- The moving valve of a coolant plug: shut by a spring, opened by a flat rod in the socket.
- Datum: the housing's nose face. The valve must lie flush with it when shut, so that nothing drips.
- Housing bores: 14 mm to 3.5 mm deep; flared to 14.75 mm at 4.9 mm; a 60° (to the axis) stop cone out to 19.5 mm; that bore to 20 mm deep; narrowing to an 18 mm guide from 24 to 47.5 mm.
- Seal: a 10.6 x 1.8 mm O-ring in the 14 mm bore.
- Spring: 15.5 mm outside, 12.5 mm inside, 47 mm long when shut, rear end at 67.5 mm. 28 N shut, 53 N at full travel.
- Travel: 12 mm in use, 19 mm to a ledge at 57 mm, open inside 16.6 mm.
- Flow: 34 l/min of glycol and water, entering through the spring's middle and leaving round the head; at least 100 mm² everywhere.
- Shut, it holds 20 bar from behind.
- Yearly need: 5,000.

Flow has to get from inside the spring to outside the head, so the poppet is a solid head joined to a hollow skirt by four 2 mm wings. Windows between the wings open into a 12.5 mm bore. It is turned from 6061-T6 bar, the windows are milled from two opposite sides with 2.2 mm corners, and it is hard anodised to slide.

The head is 13.85 mm across, with an 11 mm groove that squeezes the ring by about 15%. A 60° shoulder meets the stop cone between 14.75 and 15.25 mm. Pressure and spring give 336 N on 11.8 mm² of projected area, or 28 MPa, and the ring only has to seal.

At 15.25 mm the shoulder leaves 116 mm² in the 19.5 mm bore. Behind it the back tapers to 6.5 mm where the wings begin.

The 17.85 mm skirt reaches 38 mm back, so 14 mm is guided even when shut, and its end meets the ledge after 19 mm. The spring sits at 20.5 mm on a whole ring behind the windows.

The model, in FreeCAD:

```python
"""Poppet."""

from math import radians, tan

import FreeCAD as App
import Part
from FreeCAD import Vector

EDGE = 0.3  # edge break
SEAT_ANGLE = 15
STOP_ANGLE = 60
SEAT_D, SEAT_L, SEAT_LEAD = 14, 3.5, 1.4
STOP_X = SEAT_L + SEAT_LEAD
GUIDE_D = 18
PLAY = 0.15  # on running diameters, about half of it left after coating
HEAD_D, HEAD_EDGE, SKIRT_D = SEAT_D - PLAY, 0.2, GUIDE_D - PLAY
GROOVE_X, GROOVE_W, GROOVE_D = 1, 2.5, 11
SHOULDER_D, SHOULDER_END, STEM_D, STEM_X = 15.25, 6, 6.5, 11.5
WING_X, WING_W, WINDOW_R = 12, 2, 2.2  # four wings guide it and join head and skirt
WEB_END, RECESS_D = 15, 12.5  # the windows between the wings open into this bore
SKIRT_X, STEP_X, POPPET_L = 19, 20.5, 38  # the spring sits on a whole ring behind the windows
POCKET_D = 16


def run(d0, d1, angle):
    """Length of a cone between two diameters, at an angle to the axis."""
    return abs(d1 - d0) / 2 / tan(radians(angle))


def rise(length, angle):
    """Change of diameter along a cone."""
    return 2 * length * tan(radians(angle))


STOP_D = SEAT_D + rise(SEAT_LEAD, SEAT_ANGLE)
POPPET_HEAD = [(0, HEAD_D - 2 * HEAD_EDGE), (HEAD_EDGE, HEAD_D), (STOP_X - run(HEAD_D, STOP_D, STOP_ANGLE), HEAD_D),
               (STOP_X + run(STOP_D, SHOULDER_D, STOP_ANGLE), SHOULDER_D), (SHOULDER_END, SHOULDER_D)]
POPPET_WAIST = [(STEM_X, STEM_D), (WING_X, STEM_D)]
POPPET_SKIRT = [(WING_X, SKIRT_D - 2 * EDGE), (WING_X + EDGE, SKIRT_D), (POPPET_L, SKIRT_D)]
POPPET_IN = [(WEB_END, 0), (WEB_END, RECESS_D), (STEP_X, RECESS_D), (STEP_X, POCKET_D), (POPPET_L - EDGE, POCKET_D), (POPPET_L, POCKET_D + 2 * EDGE)]


def turned(outside, inside):
    """The solid between two outlines."""
    points = [Vector(x, d / 2, 0) for x, d in inside + outside[::-1]]
    profile = Part.Face(Part.makePolygon(points + points[:1]))
    return profile.revolve(Vector(0, 0, 0), Vector(1, 0, 0), 360)


def groove(x, width, d0, d1):
    """The room of a square groove between two diameters."""
    start, axis = Vector(x, 0, 0), Vector(1, 0, 0)
    return Part.makeCylinder(d1 / 2, width, start, axis).cut(Part.makeCylinder(d0 / 2, width, start, axis))


def windows():
    """Two flow windows of the poppet, one at each side of a wing."""
    width = SKIRT_D / 2 + WINDOW_R
    box = Part.makeBox(SKIRT_X - WING_X + WINDOW_R, width, SKIRT_D / 2,
                       Vector(WING_X - WINDOW_R, WING_W / 2, WING_W / 2))
    upright = [e for e in box.Edges if abs(e.tangentAt(e.FirstParameter).z) > 0.9]
    window = box.makeFillet(WINDOW_R, upright)
    return Part.makeCompound([window, window.mirror(Vector(0, 0, 0), Vector(0, 1, 0))])


openings = windows()
poppet = (
    turned(POPPET_HEAD + POPPET_WAIST + POPPET_SKIRT, [(0, 0)] + POPPET_IN)
    .cut(groove(GROOVE_X, GROOVE_W, GROOVE_D, SEAT_D))
    .cut(openings)
    .cut(openings.mirror(Vector(0, 0, 0), Vector(0, 0, 1)))
    .removeSplitter()
)

result = poppet
Part.show(result)
```
